- Drives a gantry's carriage along a fixed rack. Datum: the flange of the upright drive.
- Shaft: 40 mm diameter with a 12 mm key, shoulder at 33 mm, end at 90 mm, M12 thread in the end.
- Rack: module 3, 20°, 30 mm wide, from 61.5 to 91.5 mm.
- The shaft turns at 300 rev/min at most, and the carriage must reach 1.25 m/s.
- 1.7 kN tooth force in steady duty, 4.5 kN peak, reversing, two shifts a day.
- Goes through a 110 mm opening together with the drive.
- 40 a year.

Speed sets the size. 1.25 m/s at 300 rev/min needs a pitch radius of 39.8 mm, which is 26.5 teeth of module 3, so I take 27. Over the tips that is 87 mm, and it passes the opening.

The rack begins 28.5 mm beyond the shaft's shoulder. The pinion therefore has a 58 mm hub, 28 mm long, below its 30 mm of teeth and bears on the shoulder; its teeth sit 0.5 mm lower than the rack's. It is 58 mm long in all and ends 1 mm past the shaft, so an end washer clamps it and not the shaft.

The peak gives 4,500 / (30 × 3 × 0.35) = 143 MPa at the tooth root, which is modest. Wear from constant reversing is the harder duty, so the blank is turned from 16MnCr5, hobbed, case-hardened and ground.

The part in CadQuery (millimetres):

```python
"""Track pinion, drawn upside down: z = 0 is its toothed end, 91 mm above the drive's flange, and z points down to the flange."""

import math
import cadquery as cq

RACK_MODULE = 3
TRACK_TEETH = 27

WIDTH = 30
HUB = 58
LENGTH = 58
BORE = 40
KEY = 12
EDGE = 0.5


def key_top(d, key):
    """From the axis to the floor of a hub's keyway, DIN 6885."""
    return d / 2 + {4: 1.8, 5: 2.3, 6: 2.8, 12: 3.3}[key]


def backlash(module):
    return 0.06 * module


def gear_outline(module, teeth):
    """Involute teeth of 20 degrees, the first on +x."""
    pitch_r = module * teeth / 2
    base_r, tip_r, root_r = pitch_r * math.cos(math.radians(20)), pitch_r + module, pitch_r - 1.25 * module
    involute = lambda r: math.tan(a := math.acos(min(base_r / r, 1))) - a
    half = lambda r: (math.pi * module - 2 * backlash(module)) / (4 * pitch_r) + involute(pitch_r) - involute(r)
    start_r = max(base_r, root_r)

    def at(r, a, k=0):
        a += k * math.tau / teeth
        return r * math.cos(a), r * math.sin(a)

    sketch = cq.Workplane("XY").moveTo(*at(root_r, -half(start_r)))
    for k in range(teeth):
        if start_r > root_r:
            sketch = sketch.lineTo(*at(start_r, -half(start_r), k))
        sketch = (
            sketch
            .threePointArc(at(pitch_r, -half(pitch_r), k), at(tip_r, -half(tip_r), k))
            .threePointArc(at(tip_r, 0, k), at(tip_r, half(tip_r), k))
            .threePointArc(at(pitch_r, half(pitch_r), k), at(start_r, half(start_r), k))
        )
        if start_r > root_r:
            sketch = sketch.lineTo(*at(root_r, half(start_r), k))
        sketch = sketch.threePointArc(at(root_r, math.pi / teeth, k), at(root_r, -half(start_r), k + 1))
    return sketch.close()


hub = cq.Workplane("XY").workplane(offset=WIDTH).circle(HUB / 2).extrude(LENGTH - WIDTH)

# the bore, chamfered at both ends
r = BORE / 2
bore = (
    cq.Workplane("XZ")
    .polyline([(0, 0), (r + EDGE, 0), (r, EDGE), (r, LENGTH - EDGE), (r + EDGE, LENGTH), (0, LENGTH)])
    .close()
    .revolve(360, (0, 0, 0), (0, 1, 0))
)

# a keyway toward +x
keyway = cq.Workplane("XY").box(key_top(BORE, KEY), KEY, LENGTH, centered=(False, True, False))

result = gear_outline(RACK_MODULE, TRACK_TEETH).extrude(WIDTH).union(hub).cut(bore).cut(keyway)
```
